This is the pivot eye of a rocker that lets a robot's wheels follow the floor, swinging 3° each way. It is welded into the rocker's 15 mm steel plate and turns on a fixed 20 mm pin between two steel cheeks 35.5 mm apart. Two bought flanged bushes run on the pin: 23 mm outside, 15 mm long under a flange 1.5 mm thick and 30 mm across, one from each side. Sideways play between the cheeks should be just under 1 mm. The worst load across the pin is about 8.2 kN, when the robot brakes with an off-centre payload. The floor is dry but dusty. Three go into each robot, which makes 1,500 a year.

The cheeks and the bushes settle the length: 35.5 less two 1.5 mm flanges and 0.8 mm of play leaves 31.7 mm. Both bushes fit inside with 1.7 mm between them. Together they offer 20 × 30 mm to the pin, so 8.2 kN presses them with about 14 MPa on average.

I turn the hub from S355 bar, which welds to the rocker's plate without preheating. The outside is 40 mm, which leaves 8.5 mm of wall round the 23 mm bore. That also backs each 30 mm flange right out to its rim.

Welding shrinks and ovals a bore, so it is reamed to size afterwards, with the hub already in the rocker. A chamfer of 1.7 mm × 45° at each end leads the bushes in. A plain 0.5 mm is too small for flanged ones. They are rounded by about 1 mm where the flange meets the sleeve; that round would catch on the small chamfer's edge and hold each flange at least 0.1 mm off the hub, which would eat into the 0.8 mm of play. The 1.7 mm chamfer clears the round, and still leaves each flange a ring 1.8 mm wide to bear on.

The part in build123d (millimetres):

```python
"""Rocker hub."""

from build123d import *

BUSH_D = 23
BUSH_T = 1.5
LEAD_IN = 1.7  # clears the round under the bushes' flanges
ROCKER_GAP = 35.5
ROCKER_PLAY = 0.8
ROCKER_HUB_D = 40
CLEAR = {3: 3.4, 4: 4.5, 5: 5.5, 6: 6.6, 8: 9}  # ISO 273
PITCH = {3: 0.5, 4: 0.7, 5: 0.8, 6: 1, 8: 1.25, 12: 1.75}
TAP_DRILL = {3: 2.5, 4: 3.3, 5: 4.2, 6: 5, 8: 6.8, 12: 10.2}
ON_FLOOR = (Align.CENTER, Align.CENTER, Align.MIN)
HANGING = (Align.CENTER, Align.CENTER, Align.MAX)


def holes(kind, size, depth, places, on=None):
    """Holes as (plane on the mouth, kind, size, depth): "drill", "ream", "blind ream" and "bore" by diameter, "tap", "fine tap", "blind tap" and "sunk" by thread.
    They start on the top of a plate as thick as they are deep, or on the plane given."""
    on = on or Plane.XY.offset(depth)
    return [(Plane(on.from_local_coords(place), x_dir=on.x_dir, z_dir=on.z_dir), kind, size, depth) for place in places]


def cut_holes(wanted):
    """Cuts such holes in the part that is being built. Threads stand at their major diameter."""
    for plane, kind, size, depth in wanted:
        radius = (CLEAR[size] if kind == "sunk" else size) / 2
        with Locations(plane):
            Cylinder(radius, depth, align=HANGING, mode=Mode.SUBTRACT)
            if kind == "sunk":  # ISO 10642
                Cone(radius, 1.12 * size, 1.12 * size - radius, align=HANGING, mode=Mode.SUBTRACT)
            if kind in ("ream", "blind ream", "bore"):
                Cone(radius, radius + LEAD_IN, LEAD_IN, align=HANGING, mode=Mode.SUBTRACT)
            if kind == "blind ream":  # the drill's point
                with Locations((0, 0, -depth)):
                    Cone(0, radius, 0.3 * size, align=HANGING, mode=Mode.SUBTRACT)
            if kind in ("ream", "bore"):
                with Locations((0, 0, -depth)):
                    Cone(radius + LEAD_IN, radius, LEAD_IN, align=ON_FLOOR, mode=Mode.SUBTRACT)
            if kind == "blind tap":
                Cylinder(TAP_DRILL[size] / 2, depth + 3 * PITCH[size], align=HANGING, mode=Mode.SUBTRACT)


ROCKER_HUB_L = ROCKER_GAP - 2 * BUSH_T - ROCKER_PLAY
ROCKER_HUB_HOLES = holes("ream", BUSH_D, ROCKER_HUB_L, [(0, 0)])

with BuildPart() as hub:
    Cylinder(ROCKER_HUB_D / 2, ROCKER_HUB_L, align=ON_FLOOR)
    cut_holes(ROCKER_HUB_HOLES)

result = hub.part
```
